- Job: the upright pipe that feeds coolant to 40 servers in a rack.
- Datum: x = 0 at the pipe's middle, y = 0 at its front face, z = 0 at rack zero.
- Front: 40 port seats from z = 92 at 48 mm pitch, with 23.9 mm spigots and 28 mm flanges that need flat ground. Fitted sockets reach y = 22.5.
- Rear face at y = 60: one more such seat at z = 157, and clamps at z = 81 and 1,113.
- Side toward +x: feed boss at y = 30, z = 112, with a 33.9 mm spigot and a 40 mm flange.
- Closed at both ends; held at the top near z = 2,000.
- Room: 50 mm wide, z = 40 to 2,000.
- Load: 10 bar, 15 at proof; 150 N rearward at each socket, with under 1 mm of bending.
- Flow: 60 l/min of water-glycol at 60 °C, shared evenly; copper elsewhere in the loop.
- 500 a year.

Seats need flat faces and the flow needs room behind the sockets, so I take rectangular tube, 40 x 60 x 4, drawn to order in stainless 304, which lives with copper in glycol. With 5 mm corners the front keeps 30 mm of flat for the 28 mm flanges, and the side 50 mm for the 40 mm one. Stock tube with this wall won't do: its corners are usually about 8 mm, which leaves the front only 24 mm of flat. The order must therefore limit the corners to 5 mm.

The bore of 1,663 mm² carries 60 l/min at 0.6 m/s. Between the sockets' ends and the rear wall 33.5 mm stays free, except at the rear seat and the feed boss.

The 4 mm wall sees 119 MPa at proof; 3 mm would see 218, above yield. Under 3.1 N/mm the tube bends 0.5 mm between the clamps, taking the section through a port hole throughout.

It is sawn to 1,942 mm and the holes are cut at 24 and 34 mm, so that the spigots locate themselves with 0.1 mm of play for welding.

The part in CadQuery (millimetres):

```python
"""Supply tube."""

import cadquery as cq

PORTS, PITCH, PORT_Z = 40, 48, 92
PORT_LEVELS = [PORT_Z + i * PITCH for i in range(PORTS)]
TUBE_W, TUBE_D, TUBE_WALL, TUBE_R = 40, 60, 4, 5  # the wall keeps the wide sides under 80 MPa at 10 bar
TUBE_FOOT, TUBE_TOP = 44, PORT_LEVELS[-1] + 22
FEED_Z = 112
PLUG_Z = 157
PORT = dict(thread=19.05, pitch=1.5875, mouth=20.7, cone=2.5, neck=16.7, stud=11, ring=(16.36, 2.2), flange=28, proud=1.5, spigot=24, length=12)
FEED = dict(thread=26.99, pitch=2.117, mouth=29.3, cone=3.3, neck=23.8, stud=15, ring=(23.47, 2.95), flange=40, proud=4, spigot=34, length=16)


def rounded_bar(width, depth, radius):
    """A bar with rounded corners over the full height of the tube."""
    return (
        cq.Workplane("XY", origin=(0, TUBE_D / 2, TUBE_FOOT))
        .rect(width, depth)
        .extrude(TUBE_TOP - TUBE_FOOT)
        .edges("|Z")
        .fillet(radius)
    )


side = -1

tube = rounded_bar(TUBE_W, TUBE_D, TUBE_R).cut(
    rounded_bar(TUBE_W - 2 * TUBE_WALL, TUBE_D - 2 * TUBE_WALL, TUBE_R - TUBE_WALL)
)

ports = (
    cq.Workplane("XZ")
    .pushPoints([(0, z) for z in PORT_LEVELS])
    .circle(PORT["spigot"] / 2)
    .extrude(-TUBE_WALL)
)
plug = (
    cq.Workplane("XZ", origin=(0, TUBE_D, PLUG_Z))
    .circle(PORT["spigot"] / 2)
    .extrude(TUBE_WALL)
)
feed = (
    cq.Workplane("YZ", origin=(-side * TUBE_W / 2, TUBE_D / 2, FEED_Z))
    .circle(FEED["spigot"] / 2)
    .extrude(side * TUBE_WALL)
)

result = tube.cut(ports).cut(plug).cut(feed)
```
